At each end of a sealed chamber, a fuse's silvered cap, 10.2 to 10.4 mm across, 10 long and rounded by 0.6 at its end edge, must be held and fed with 30 A, yet pull out by hand with no more than 20 N. Heights count from the chamber's floor: the cap starts at 0.7, the chamber is 13 across, and six ribs, 1.8 wide with crests on a 10.6 circle, stop the cap from leaning far. In the floor is a well 0.5 deep, 6 across at its bottom and 7 at the top, where a copper contact's 4.4 shoulder arrives at -0.5 with a 3.2 tail and a 4.6 head that ends at 0.7; the chamber gets hot, over 100 °C, and 400,000 are needed a year.

It must stay springy when hot and conduct well, so it is mill-hardened beryllium copper strip, 0.5 thick, stamped and silvered.

Six jaws, 3.2 wide, fit between the ribs and total 9.6 mm², or 3.1 A/mm². The shape shown is the jaw as it sits on a cap; the die leaves it 2.5° further in, 0.35 mm at the cap. Over about 10 mm of strip this gives 3 × 128,000 × 0.033 × 0.35 / 10³ ≈ 4 N a jaw, and about 280 MPa at the foot, against a yield of 760.

The inside bend at the heel is 1.5 mm, three thicknesses, so the hard strip doesn't crack. The tips flare by 25° to lead the cap in.

The base is dished by 0.5 into the well. That sinks the contact's head, so it stands only 0.2 above the base, and puts the clip flat on the copper shoulder.

CAD program (OpenSCAD, mm):

```openscad
// Fuse clip. A dished base with a crown of flared jaws, each of which presses on the cap with about 4 N.

$fn = 96;

EDGE = 0.3;
CLIP_T = 0.5;
CLIP_BASE_D = 8.1;
DISH_D = 5.4;
DISH_H = 0.5;
JAWS = 6;
JAW_W = 3.2;
JAW_X = 4.1;
JAW_R = 1.5;
JAW_L = 6.6;
JAW_LEAN = 4;
FLARE_ANGLE = 25;
FLARE_L = 1.3;
TAIL_D = 3.2;

// centres of the two bends
heel = [JAW_X, CLIP_T + JAW_R];
knee = heel
    + (2 * JAW_R + CLIP_T) * [cos(JAW_LEAN), sin(JAW_LEAN)]
    + JAW_L * [-sin(JAW_LEAN), cos(JAW_LEAN)];

function arc(centre, r, from, to, steps = 32) =
    [for (i = [0:steps])
        let (a = from + (to - from) * i / steps)
        centre + r * [cos(a), sin(a)]];

// one face of the bent strip, from foot to tip, at depth d below its inner face
function strip_face(d) =
    let (
        flare = FLARE_ANGLE - JAW_LEAN,
        heel_arc = arc(heel, JAW_R + d, -90, JAW_LEAN),
        knee_arc = arc(knee, JAW_R + CLIP_T - d, 180 + JAW_LEAN, 180 - flare),
        tip = knee_arc[len(knee_arc) - 1] + FLARE_L * [sin(flare), cos(flare)]
    )
    concat([[DISH_D / 2 + DISH_H + EDGE, CLIP_T - d]], heel_arc, knee_arc, [tip]);

module jaw() {
    inner = strip_face(0);
    outer = strip_face(CLIP_T);
    rotate([90, 0, 0])
        linear_extrude(JAW_W, center = true)
            polygon(concat(outer, [for (i = [len(inner) - 1:-1:0]) inner[i]]));
}

underside = [
    [TAIL_D / 2, -DISH_H],
    [DISH_D / 2, -DISH_H],
    [DISH_D / 2 + DISH_H, 0],
    [CLIP_BASE_D / 2, 0]
];

module base() {
    rotate_extrude()
        polygon(concat(
            underside,
            [for (i = [len(underside) - 1:-1:0]) underside[i] + [0, CLIP_T]]
        ));
}

union() {
    base();
    for (i = [0:JAWS - 1])
        rotate([0, 0, (180 + 360 * i) / JAWS])
            jaw();
}
```
